A thin covering for the front of a bench instrument, 1,000 a year, must give a face that can be wiped with 70% ethanol and must hold a 44 x 20 mm display pane in its flush recess, with 41 x 16 mm left visible at (37, 13). The face is flat over about 192 x 54 mm and, from its centre seen from inside, carries nuts 11.6 mm across corners at x -7, -37 and -67, y 13; socket rims of 14.5 mm at x -27.5 and -46.5, y -16; moving 11.5 mm keys at (50, -6), (9, -5) and (-79, -5); 3 mm lamps at (37, 0), (37, -7), (37, -14), (27, -16), (9, 7) and x -18, -48, -78, y 19; and at (72, 1) a switch with a 25 x 32 mm flange, whose snaps need 22.2 x 31.5 mm to pass.

Polyester film stands up to ethanol and cuts cleanly on a steel-rule die. The sheet is 0.25 mm thick and self-adhesive, 190 x 53 mm with 2 mm corners, so it stays on the flat part of the face.

Each opening follows what passes through it. The 12.4 mm holes let the nuts bear on the face itself and not squeeze the film. The keys get 13.1 mm, so they cannot rub on its edge, and the socket rims 15 mm. The switch's opening is 31.6 mm long: its snaps pass, and its flange still covers the cut.

The window is smaller than the pane by 1.5 mm at the sides and 2 mm above and below, and that border holds the pane in its recess. The narrowest webs, between the lamps, from the top lamp to the window and below the sockets, are 3 mm, which the die can still cut without tearing.

The part in CadQuery (millimetres):

```python
"""Overlay."""

import cadquery as cq

OVERLAY_W, OVERLAY_H, OVERLAY_T = 190, 53, 0.25
ROCKER_AT = (72, 1)
ROCKER_CUT = (22.2, 30.4)
DISPLAY_AT = (37, 13)
WINDOW = (41, 16)
KEYS = {"display select": (50, -6), "set point": (9, -5), "start": (-79, -5)}
KEY_D = 11.5
KEY_PLAY = 0.5
KNOB_X, KNOB_Y, KNOB_PITCH = -37, 13, 30
KNOBS = {"volts": (KNOB_X + KNOB_PITCH, KNOB_Y), "milliamps": (KNOB_X, KNOB_Y), "watts": (KNOB_X - KNOB_PITCH, KNOB_Y)}
LAMPS = [(37, -7 * k) for k in range(3)] + [(27, -16), (9, 7)] + [(x - 11, y + 6) for x, y in KNOBS.values()]
JACK_Y = -16
JACK_PITCH = 19.05
JACK_RIM = 14.5
JACKS = [(KNOB_X + i * JACK_PITCH / 2, JACK_Y) for i in (1, -1)]

window = (
    cq.Workplane("XY")
    .box(*WINDOW, OVERLAY_T, centered=(True, True, False))
    .edges("|Z")
    .fillet(1)
    .translate((*DISPLAY_AT, 0))
)

overlay = (
    cq.Workplane("XY")
    .box(OVERLAY_W, OVERLAY_H, OVERLAY_T, centered=(True, True, False))
    .edges("|Z")
    .fillet(2)
    .cut(window)
    .faces(">Z")
    .workplane(origin=(0, 0, 0))
    # the rocker's snaps and the nuts pass it
    .pushPoints([ROCKER_AT])
    .rect(ROCKER_CUT[0], ROCKER_CUT[1] + 1.2)
    .cutThruAll()
    .pushPoints(list(KEYS.values()))
    .hole(KEY_D + 2 * (KEY_PLAY + 0.3))
    .pushPoints(list(KNOBS.values()))
    .hole(12.4)
    .pushPoints(LAMPS)
    .hole(4)
    .pushPoints(JACKS)
    .hole(JACK_RIM + 2 * 0.25)
)

result = overlay
```
